On each side of a drone's landing gear, a member ties the front and rear legs together and carries a cross member with the pump. Taking the midpoint between the legs as datum, the legs are 20 mm tubes centred 90 mm ahead and behind, and 2 mm of each end gap is taken by a fitting that enters the member and draws it to the leg with an M5 screw. The cross member lies on top, 35 mm ahead of the datum, held by a vertical M5 bolt, which crosses a solid insert inside the member, and loading it with 20 N at peak thrust; the yearly number is 400, for use in wet crops.

The legs' faces are 160 mm apart, and the end fittings take 2 mm each, so the rail is 156 mm long. It needs a hollow end for the fittings and little strength. At the bolt, 20 N gives a moment of about 0.6 N m.

Drawn 6061-T6 tube of 16 by 1.5 mm suits this. Its 13 mm bore leaves room for a fitting with an M5 thread and for the bolt's insert, 12.7 mm across and 20 mm long, without which tightening the bolt would crush the tube. Its modulus of about 230 mm³ keeps the stress near 3 MPa before the hole is counted. Solid bar would weigh about three times as much and have to be bored at both ends.

The ends are sawn square, because the fittings match the legs' curve. One 5.5 mm hole goes down through both walls at 35 mm for the bolt, drilled in a jig. The hole goes straight through, so the same piece fits either side. Left bare, it needs rinsing after use.

The model, in OpenSCAD:

```openscad
// Side rail.

$fn = 96;

CLEAR_5 = 5.5;  // clearance hole
LEG_D = 20;
HOOP_Y = 90;
RAIL_D = 16;
RAIL_WALL = 1.5;
PLUG_HEAD = 2;
RAIL_L = 2 * (HOOP_Y - LEG_D / 2 - PLUG_HEAD);
CROSS_Y = 35;

eps = 0.01;

module rail() {
    difference() {
        rotate([90, 0, 0])
            linear_extrude(RAIL_L, center = true)
                difference() {
                    circle(d = RAIL_D);
                    circle(d = RAIL_D - 2 * RAIL_WALL);
                }
        translate([0, CROSS_Y, 0])
            cylinder(d = CLEAR_5, h = RAIL_D + 2 * eps, center = true);
    }
}

rail();
```
